Design the upright plate at the motor end of a ball screw axis. It must hold the screw parallel to the guide rail.

Datum: screw axis and inner face; x to the right seen from outside, y up.

- Bearing unit on the inner face: spigot 36 x 17 mm passes through; four M4 x 16 on a 44 mm circle at 45°, entering 10 mm.
- Base: 40 wide, 20 high, on a table at y -85. Its end stands 3 mm past the inner face. Two M6 at x ±10, y -75, 10 kN each.
- Rail on the base: 15 x 15, end 2.5 mm past the face, reference edge at x +7.5.
- Motor bracket outside: three M4 from inside at (±30, 0) and (0, 30).
- M8 x 1 sensor at y -31.

Stay within x ±40 and below y +50, clear of the table. A jam puts 1,330 N along the screw. Indoors, 500 a year.

Parallelism decides this plate. The 36 H7 bore, the socket roof at y -65 and the fork flank at x +7.5 are the three surfaces that place the screw over the rail, so they are cut together. The fork is 15.3 mm wide, with all its room on the far side, so any rail goes in and still meets the flank.

I mill it from 6061-T6 plate in two set-ups and anodise it black. It is 12 mm thick, which takes the 10 mm of M4 thread. At 118.8 mm high it ends 0.2 mm above the table, so only the base bears there.

The jam load acts 75 mm above the M6 screws. A relief 10 mm high and 0.2 mm deep leaves a land above and a land below them. The joint then stays shut to 20,000 × 5.8 / 80.8 = about 1,430 N. A flat floor would open sooner.

CAD program (CadQuery, mm):

```python
"""Drive plate. The FK12 support is bolted to its inner face."""

from math import cos, radians, sin
import cadquery as cq

AXIS_Z = 85
EDGE = 0.5  # edge break and lead-in
M4 = 4
M6 = 6
CLEAR = {2.5: 2.7, 3: 3.2, 4: 4.5, 5: 5.5, 6: 6.6}
COUNTERBORE = {4: (8, 5.2), 5: (10, 6), 6: (11, 5)}  # diameter, depth
BASE_W, BASE_H, BASE_R = 40, 20, 2
SLOT_PITCH = 20
SOCKET_DEPTH, SOCKET_W = 3, BASE_W + 1  # takes the base's end; its roof rests on the rail's seat and sets the screw's height
RELIEF_H, RELIEF_DEPTH, RELIEF_R = 10, 0.2, 3.5  # the base's end bears on a land above and a land below its screws
CORES = [(-SLOT_PITCH / 2, 0), (SLOT_PITCH / 2, 0)]
RAIL_W = 15
RAIL_H = 15
FORK_ROOM = 0.3  # all on the rail's -x side: the fork's other flank bears on the rail's reference edge and sets the screw over the rail
FORK_W, FORK_H = RAIL_W + FORK_ROOM, RAIL_H + 0.5  # over the rail's end
DRIVE_FORK_X = -FORK_ROOM / 2
PLATE_W, PLATE_T, PLATE_R = 68, 12, 3
HEIGHT = AXIS_Z + PLATE_W / 2
FOOT_GAP = 0.2  # the base alone bears on the host's table
PLATE_H = HEIGHT - FOOT_GAP
PLATE_MIDDLE = (PLATE_W - PLATE_H) / 2
BASE_DROP, SENSOR_DROP = AXIS_Z - BASE_H / 2, 31
BASE_SCREWS = [(x, -BASE_DROP) for x, _ in CORES]
ADAPTER_SCREW_R = 30
ADAPTER_SCREWS = [(ADAPTER_SCREW_R, 0), (0, ADAPTER_SCREW_R), (-ADAPTER_SCREW_R, 0)]
FIXED_SPIGOT_D = 36
FIXED_PCD = 44
SENSOR_D = 8


def polar(radius, *angles):
    return [(radius * cos(radians(a)), radius * sin(radians(a))) for a in angles]


FIXED_HOLES = polar(FIXED_PCD / 2, 45, 135, 225, 315)


def counterbored(size):
    """The sizes of a cap screw's sunk hole."""
    return (CLEAR[size], *COUNTERBORE[size])


def rounded_block(width, height, radius, depth, origin):
    """A block with rounded upright edges, centred on the origin and rising from it."""
    return cq.Workplane("XY", origin=origin).rect(width, height).extrude(depth).edges("|Z").fillet(radius)


def end_plate(spigot_d, flange_holes, fork_x):
    """The plate without its bracket holes; z = 0 is the inner face, and z points outward."""
    socket = rounded_block(SOCKET_W, 2 * BASE_H, BASE_R, SOCKET_DEPTH, (0, -AXIS_Z, 0))
    fork = rounded_block(FORK_W, 2 * (BASE_H + FORK_H), BASE_R, SOCKET_DEPTH, (fork_x, -AXIS_Z, 0))  # HGR15 rail
    relief = rounded_block(SOCKET_W, RELIEF_H, RELIEF_R, RELIEF_DEPTH, (0, -BASE_DROP, SOCKET_DEPTH))
    return (
        rounded_block(PLATE_W, PLATE_H, PLATE_R, PLATE_T, (0, PLATE_MIDDLE, 0))
        .faces(">Z").workplane(origin=(0, 0, 0))
        .hole(spigot_d)  # H7
        .cut(socket)
        .cut(fork)
        .faces("<Z or >Z").edges().chamfer(EDGE)
        .cut(relief)
        .faces(">Z").workplane(origin=(0, 0, 0))
        .pushPoints(BASE_SCREWS).cboreHole(*counterbored(M6))
        .pushPoints(flange_holes).hole(M4)
        .pushPoints([(0, -SENSOR_DROP)]).hole(SENSOR_D)  # M8 x 1
    )


blank = end_plate(FIXED_SPIGOT_D, FIXED_HOLES, DRIVE_FORK_X)
plate = (
    blank.faces(">Z").workplane(origin=(0, 0, 0))
    .pushPoints(ADAPTER_SCREWS).hole(CLEAR[M4])
)

result = plate
```
